A racing quadcopter's 1.5 mm lid ends in a fork that takes knocks in a crash. This piece backs it up and seats an action camera. Dimensions are in mm from the middle of the motor square, nose to −y.

- It lies on the lid under four M3 screws, heads 5.7 across, at (±12.5, −68.7) and (±15.2, −25.5).
- The fork's front edge is at y −72.7, and its sides run from x ±18 there to ±19 at the rear screws.
- Keep the fork's notch open for a lens: 18 wide, with a half-round end at y −51.
- Keep a strap slot open, 19 × 3, centred at (0, −28.9).
- Cover the tab slots at (±14.75, −61.65) and (±14.75, −35.75).
- The action camera presses with 10 N.
- Add as little mass and cost as possible.

Doubling only the fork costs about 3 g, so the piece copies the fork's outline and notch and stops just behind the rear screws. It is routed from 1.5 mm phenolic laminate, a cheap sheet that needs no tooling.

With 10 N midway between the screw pairs, 43 mm apart, the stress is about 8 MPa beside the end of the notch, even if the lid below gives no help.

At the rear it ends in two round lobes, one about each screw, with at least 2.1 mm of wall round these two holes. The gap between the lobes leaves the strap slot open. The solid sides close the four tab slots from above. Holes of 3.2 mm let the screws find the posts.

The part in OpenSCAD (millimetres):

```openscad
// Nose bumper.

$fn = 96;

PLATE_T = 1.5;  // sold to 0.1 either way: each lot is gauged, and the tab slots follow this size
M3_CLEAR = 3.2;  // ISO 273 fine
NOSE_POST = [12.5, -68.7];
CAMERA_POST = [15.2, -25.5];
LENS_R = 9;
LENS_Y = -60;
FORK_Y = -72.7;
FORK = [[LENS_R, LENS_Y + LENS_R, LENS_R], [LENS_R, FORK_Y, 3], [18, FORK_Y, 5.5]];  // the top plate's and the nose bumper's
BUMPER_LOBE_Y = -21.3;
BUMPER_NOTCH_Y = -30.4;
NOSE_BUMPER_REAR = [[19, BUMPER_LOBE_Y, 4], [11.3, BUMPER_LOBE_Y, 4], [9.2, BUMPER_NOTCH_Y, 1.2]];
eps = 0.01;

// Each place and its twin on the other side.
function pairs(places) = [for (p = places, side = [1, -1]) [side * p.x, p.y]];

// The same corners on the other side, walked the other way.
function flipped(corners) =
    [for (i = [len(corners) - 1 : -1 : 0]) [-corners[i][0], corners[i][1], corners[i][2]]];

function xy(c) = [c[0], c[1]];
function unit(v) = v / norm(v);

// The arc that rounds corner c, coming from a and going on to b.
function corner_arc(a, c, b) =
    let (
        u = unit(xy(a) - xy(c)),
        v = unit(xy(b) - xy(c)),
        r = c[2],
        half_angle = acos(u * v) / 2,
        centre = xy(c) + unit(u + v) * r / sin(half_angle),
        from = xy(c) + u * r / tan(half_angle) - centre,
        start = atan2(from.y, from.x),
        sweep = (cross(u, v) < 0 ? 1 : -1) * (180 - 2 * half_angle),
        steps = max(2, ceil($fn * abs(sweep) / 360))
    )
    [for (i = [0 : steps]) centre + r * [cos(start + sweep * i / steps), sin(start + sweep * i / steps)]];

// The face inside a closed run of rounded corners.
module outline(corners) {
    n = len(corners);
    polygon([
        for (i = [0 : n - 1])
            each corner_arc(corners[(i + n - 1) % n], corners[i], corners[(i + 1) % n])
    ]);
}

half = concat(FORK, NOSE_BUMPER_REAR);

difference() {
    linear_extrude(PLATE_T)
        outline(concat(half, flipped(half)));
    for (p = pairs([NOSE_POST, CAMERA_POST]))
        translate([p.x, p.y, -eps])
            cylinder(d = M3_CLEAR, h = PLATE_T + 2 * eps);
}
```
